Bracket that hangs a 1U power box, about 3.5 kg with its cord, on the posts of a 19 in rack. The same bracket must fit both ends of the box. 8,000 a year.

Datum: the edge where the box's long face meets its end, at half height. Sizes in mm.
- Box end: M4 threads 9.55 and 34.95 behind the long face, 12.7 above and below the datum. The screws have 90° flat heads, 6.2 across, with a rim of 0.3.
- Rack: M6 screws 11.05 outward from the box's end, 15.875 above and below. The bracket's front is flush with the long face and ends 19.8 outward.
- Between box and post there is 3.5 for bracket and screw heads.
- Height at most 43.6.
- Worst load: 146 N forward, when someone drags on the cord.

The 3.5 gap settles the thickness. DC01 of 2 mm with sunk screw heads takes 2.3 before coating. Across two screw seats, its weakest section, the cord's drag gives 146 x 10 / (30.4 x 2² / 6) = 72 MPa, about half of the yield.

It is a plain angle with an inside radius of 1. The leg is 43.4 long, so it reaches past the second pair of screws, and 42.8 high. Everything is symmetrical about half height, so the bracket turned over fits the other end.

Each row of two screws shares one slot, 32.7 x 4.3, with its outer edge bevelled by 0.45. Countersunk seats in the slots centre the heads. The rack slots are 8.6 x 6.6, which gives M6 screws sideways play for posts that stand slightly off.

At 8,000 a year a progressive die pays. The bevels and seats are milled afterwards, then the part is tumbled and powder coated.

The model, in OpenSCAD:

```openscad
// Ear. Origin: where the flange's face meets the case's end, at half height; the flange points to -y.

$fn = 96;
eps = 0.01;

LENGTH = 443;
DEPTH = 95.3;
RACK_W = 482.6;
RACK_HOLES = 465.1;
RACK_PITCH = 31.75;
RACK_SLOT = [8.6, 6.6];
EAR_T = 2;
EAR_R = 1;
EAR_CORNER = 1.5;
EAR_H = 42.8;
EAR_LEG = 43.4;
EAR_FLANGE = (RACK_W - LENGTH) / 2;
EAR_GRID = 25.4;
EAR_HEAD = 6.2;
EAR_SLOT = [32.7, 4.3];
EAR_BEVEL = 0.45;
EAR_SLOT_AT = DEPTH / 2 - EAR_GRID;  // from the flange's face

bend = EAR_R + EAR_T;  // outer radius

function bend_arc(r, from, to) = [
    for (i = [0 : $fn / 4])
        let (a = from + (to - from) * i / ($fn / 4))
        [-bend + r * cos(a), -bend + r * sin(a)]
];

module profile() {
    polygon(concat(
        [[-EAR_LEG, 0]],
        bend_arc(bend, 90, 0),
        [[0, -EAR_FLANGE], [-EAR_T, -EAR_FLANGE]],
        bend_arc(EAR_R, 0, 90),
        [[-EAR_LEG, -EAR_T]]
    ));
}

// what a rounded corner at the origin loses
module corner_waste() {
    difference() {
        translate([-eps, -eps]) square(EAR_CORNER + eps);
        translate([EAR_CORNER, EAR_CORNER]) circle(EAR_CORNER);
    }
}

// size: overall length, width
module slot(size) {
    hull()
        for (s = [-1, 1])
            translate([s * (size[0] - size[1]) / 2, 0]) circle(d = size[1]);
}

module blank() {
    difference() {
        linear_extrude(EAR_H, center = true) profile();

        for (m = [0, 1]) mirror([0, 0, m]) {
            translate([-EAR_LEG, eps, -EAR_H / 2])
                rotate([90, 0, 0])
                    linear_extrude(EAR_T + 2 * eps) corner_waste();
            translate([-EAR_T - eps, -EAR_FLANGE, -EAR_H / 2])
                rotate([90, 0, 90])
                    linear_extrude(EAR_T + 2 * eps) corner_waste();
        }
    }
}

module bevelled_slot() {
    translate([0, eps, 0])
        rotate([90, 0, 0])
            linear_extrude(EAR_T + 2 * eps) slot(EAR_SLOT);

    // the slots' rims on the outer face, away from the box
    hull()
        for (s = [-1, 1])
            translate([s * (EAR_SLOT[0] - EAR_SLOT[1]) / 2, -EAR_T + EAR_BEVEL + eps, 0])
                rotate([90, 0, 0])
                    cylinder(
                        h = EAR_BEVEL + 2 * eps,
                        r1 = EAR_SLOT[1] / 2 - eps,
                        r2 = EAR_SLOT[1] / 2 + EAR_BEVEL + eps
                    );
}

module head_seat() {
    translate([0, -EAR_T - eps, 0])
        rotate([-90, 0, 0])
            cylinder(h = EAR_HEAD / 2 + eps, r1 = EAR_HEAD / 2 + eps, r2 = 0);
}

module ear() {
    difference() {
        blank();

        for (z = [-1, 1] * EAR_GRID / 2)
            translate([-EAR_SLOT_AT, 0, z]) {
                bevelled_slot();
                // seats for the heads
                for (x = [-1, 1] * EAR_GRID / 2)
                    translate([x, 0, 0]) head_seat();
            }

        for (z = [-1, 1] * RACK_PITCH / 2)
            translate([-EAR_T - eps, (LENGTH - RACK_HOLES) / 2, z])
                rotate([90, 0, 90])
                    linear_extrude(EAR_T + 2 * eps) slot(RACK_SLOT);
    }
}

ear();
```
